The rotor of our dispensing pump orbits 1.35 mm off the drive shaft's axis. This link must turn it and take its thrust.

Zero is the lower joint's centre, on the rotor's axis. The upper joint's centre is 25.96 mm higher and 1.35 mm to the side. Shaft and rotor have like sockets that face each other: 9.5 mm bore, 13 mm outside, a 118° drilled cone as floor, its tip 5.51 mm behind the joint's centre, and a rim 4.3 mm beyond the joint's centre. A 4 mm pin is pressed across each socket through its centre.

Torque is 5 N m at peak. Thrust is 190 N either way, and the link rocks twice a turn at up to 80 rpm. A greased rubber hose of 12 mm bore covers both joints and the gap between them, with feed at 20 bar outside. Quantity: 300 a year.

Centres 25.96 mm apart and 1.35 mm aside give 26 mm from ball to ball and a lean of 3°. The rod is 420 stainless, turned, drilled, hardened and ground, with chromed balls, because they rock under load.

Each 9.44 mm ball sits in the socket's cone and carries push, so the pin sees only torque and pull. The ball's end is faced off short of the cone's tip. The pin eyes are 4.2 mm and flare 3.5° each way, half a degree more than the lean, so a pin cannot wedge its ball into the seat. The price is about 5° of backlash over both joints.

The necks are 6.5 mm, with coves of 1.5 mm radius; at 5 N m they see 93 MPa. Between them a 12 mm barrel fills the hose and backs it against 20 bar. It starts 5.5 mm from each ball's centre, 1.2 mm beyond the socket's rim, which leaves room to rock.

CAD program (CadQuery, mm):

```python
"""Coupling rod. Two balls, the lower one round the origin, and between them a barrel that backs the cover against the feed pressure."""

from math import acos, cos, degrees, radians, sin, tan
import cadquery as cq

edge = 0.3
rod_length = 26
joint_bore = 9.5
ball_play = 0.06
ball_d = joint_bore - ball_play
rod_d, rod_neck_d, rod_cove, rod_end_angle = 12, 6.5, 1.5, 70  # each ball is faced off at that latitude, clear of its seat
rod_end = ball_d / 2 * sin(radians(rod_end_angle))
rod_eye_d = 4.2
rod_swing = 3.5
cove_centre = rod_neck_d / 2 + rod_cove
cove_angle = degrees(acos(cove_centre / (ball_d / 2 + rod_cove)))  # above the ball's equator, where the neck's cove leaves it
cove_height = cove_centre * tan(radians(cove_angle))
rod_shoulder = cove_height + rod_cove

piece = (
    cq.Workplane("XZ")
    .moveTo(0, -rod_end)
    .lineTo(ball_d / 2 * cos(radians(rod_end_angle)), -rod_end)
    .threePointArc(
        (ball_d / 2, 0),
        (ball_d / 2 * cos(radians(cove_angle)), ball_d / 2 * sin(radians(cove_angle))),
    )
    .threePointArc((rod_neck_d / 2, cove_height), (cove_centre, rod_shoulder))
    .lineTo(rod_d / 2 - edge, rod_shoulder)
    .lineTo(rod_d / 2, rod_shoulder + edge)
    .lineTo(rod_d / 2, rod_length / 2)
    .lineTo(0, rod_length / 2)
    .close()
    .revolve(360, (0, 0, 0), (0, 1, 0))
)

eye = cq.Workplane("XZ").circle(rod_eye_d / 2).extrude(rod_d, both=True)
for way in (-1, 1):
    piece = piece.cut(eye.rotate((0, 0, 0), (1, 0, 0), way * rod_swing))

result = piece.mirror("XY", (0, 0, rod_length / 2), union=True)
```
